Background: the first air gap in a microscope objective has to be set at the factory, one objective at a time, to cancel small errors in the lenses. A loose piece between the front lens holder and the first lens cell sets it.

Requirements:

- Nominal distance between holder and cell: 0.5 mm, to be varied from 0.3 to 0.7.
- Both neighbours offer flat ring faces, from 24.2 to at least 26.0 mm in diameter, inside a 26.4 mm bore.
- The rim of a lens 23.6 mm across stands 0.4 mm out of the cell, into the space of this piece.
- It must not tilt the holder.
- It is changed by hand from the open end of the bore, perhaps several times, without disturbing the cell.
- Axial load: 240 N from clamping and up to 200 N from a collision.
- It lies next to the light path.
- 3,000 are fitted a year.

A flat ring does the job, made in graded thicknesses around 0.5 mm. Choosing from a tray is quicker than cutting a holder to length, and each try is repeatable.

Its two faces decide whether the front lens sits square, so the ring is turned from brass and then lapped parallel. It is blackened because its inner edge faces the light.

The outside is 26.3 mm, which gives 0.1 mm of play in the bore. It has no centring to do, and the play lets it drop in and lift out easily. The 24.4 mm hole clears the lens by about 0.35 mm, even with the ring pushed to one side.

The face on the cell is then about 63 mm². The full 440 N gives 7 MPa, far below the yield of brass.

The model, in OpenSCAD:

```openscad
// Shim.

$fn = 96;

TUBE_BORE = 26.4;
SHIM_PLAY = 0.1;
SHIM_D = TUBE_BORE - SHIM_PLAY;
SHIM_BORE = 24.4;  // the shim is chosen from 0.3 to 0.7 thick for least spherical aberration
SHIM_L = 0.5;
eps = 0.01;

difference() {
    cylinder(d = SHIM_D, h = SHIM_L);
    translate([0, 0, -eps])
        cylinder(d = SHIM_BORE, h = SHIM_L + 2 * eps);
}
```
